A flat three-core lead leaves the end wall of a servo case, and something has to hold it there. The cores are 1.3 mm each, side by side, 3.9 mm wide in all, and soldered to a board inside. A 15 N tug must not reach the solder, and the lead must not kink or chafe at the wall.

The opening in the wall is 5.8 mm wide and 3.0 mm high, centred on the lead. Its top 0.5 mm is cut into the case and the rest into the cover, and the wall is 1.2 mm thick. The part is laid in from below before the cover closes over it. It may stand up to 7 mm out of the wall and 2.5 mm into the case.

The lead is threaded through before its inner ends are soldered. The servo stays dry. Volume is 100,000 a year.

Closing the cover can do the clamping, so the part is soft and slightly too tall for its opening. It is moulded in rubber. The neck is 5.8 x 3.4 mm in a 3.0 mm high opening, and that 0.4 mm of squeeze presses it onto the lead.

The slot for the cores is 1.0 mm high against their 1.3 mm. Three pairs of ribs, 0.12 mm high, bite into the insulation. I estimate a hold of about 20 N, to be tested against the 15 N asked.

A pull must not draw the part through the wall either. The neck is 1.3 mm long, between an 8.0 x 4.4 mm flange outside and a 7.6 x 4.2 mm collar inside. Beyond the flange a tapered sleeve runs on for 3.9 mm, so the lead bends gradually and not at the wall's edge. In all it stands 5.4 mm out of the case.

The part in OpenSCAD (millimetres):

```openscad
// Grommet. The lead runs along x; x = 0 is the outside of the case.

$fn = 96;
eps = 0.01;

WALL = 1.2;
RIM_PLAY = 0.05;
EDGE = 0.2;
COVER_INSET = 0.05;
CORE_D = 1.3;
FLANGE_W = 8.0;
FLANGE_H = 4.4;
FLANGE_T = 1.5;
SLEEVE_W = 6.2;
SLEEVE_H = 3.4;
SLEEVE_L = 3.9;
SLEEVE_TAPER = 5.0;
SLEEVE_R = 1.0;
NECK_W = 5.8;
NECK_H = 3.4;
COLLAR_W = 7.6;
COLLAR_H = 4.2;
COLLAR_T = 1.0;
LEAD_WAY = 1.0;
// ribs in the way, which bite into the insulation
GRIP_X = [-1.8, -0.6, 0.6];
GRIP_L = 0.7;
GRIP_H = 0.12;
GRIP_ANGLE = 35;

neck_l = WALL + COVER_INSET + RIM_PLAY;

// Stands a shape on the plane x = x0, its z along the lead.
module along_lead(x0 = 0) {
    translate([x0, 0, 0]) rotate([90, 0, 90]) children();
}

module rounded_rect(w, h, r) {
    offset(r = r) square([w - 2 * r, h - 2 * r], center = true);
}

// Hull of one child in each corner of a w x h rectangle, r in from its sides.
module hull_corners(w, h, r) {
    hull()
        for (x = [-1, 1], y = [-1, 1])
            translate([x * (w / 2 - r), y * (h / 2 - r), 0]) children();
}

module flange() {
    r = 2 * EDGE;
    f = 1.5 * EDGE;
    hull_corners(FLANGE_W, FLANGE_H, r)
        rotate_extrude()
            polygon(concat(
                [[0, 0], [r, 0]],
                [for (i = [0:24]) let (a = i * 90 / 24)
                    [r - f + f * cos(a), FLANGE_T - f + f * sin(a)]],
                [[0, FLANGE_T]]
            ));
}

module sleeve() {
    hull_corners(SLEEVE_W, SLEEVE_H, SLEEVE_R) {
        cylinder(r1 = SLEEVE_R, r2 = SLEEVE_R - SLEEVE_L * tan(SLEEVE_TAPER), h = SLEEVE_L);
        // root in the flange
        translate([0, 0, -eps]) cylinder(r = SLEEVE_R, h = 2 * eps / 2);
    }
}

// Pair of ribs, above and below the lead.
module grip() {
    tip = GRIP_L - 2 * GRIP_H / tan(GRIP_ANGLE);
    z = LEAD_WAY / 2;
    for (m = [0, 1])
        mirror([0, 0, m])
            rotate([90, 0, 0])
                linear_extrude(NECK_W, center = true)
                    polygon([
                        [-GRIP_L / 2, z + eps], [-GRIP_L / 2, z],
                        [-tip / 2, z - GRIP_H], [tip / 2, z - GRIP_H],
                        [GRIP_L / 2, z], [GRIP_L / 2, z + eps]
                    ]);
}

// The grommet's slot for the three cores, narrowed by its ribs.
module lead_way(x0, x1) {
    difference() {
        along_lead(x0 - eps)
            linear_extrude(x1 - x0 + 2 * eps)
                hull()
                    for (s = [-1, 1])
                        translate([s * (3 * CORE_D - LEAD_WAY) / 2, 0]) circle(d = LEAD_WAY);
        for (x = GRIP_X)
            translate([x, 0, 0]) grip();
    }
}

difference() {
    union() {
        along_lead() flange();
        along_lead(FLANGE_T) sleeve();
        // neck in the notch, and collar behind the wall
        along_lead(-neck_l - eps)
            linear_extrude(neck_l + 2 * eps) rounded_rect(NECK_W, NECK_H, EDGE);
        along_lead(-neck_l - COLLAR_T)
            linear_extrude(COLLAR_T) rounded_rect(COLLAR_W, COLLAR_H, 2 * EDGE);
    }
    lead_way(-neck_l - COLLAR_T, FLANGE_T + SLEEVE_L);
}
```
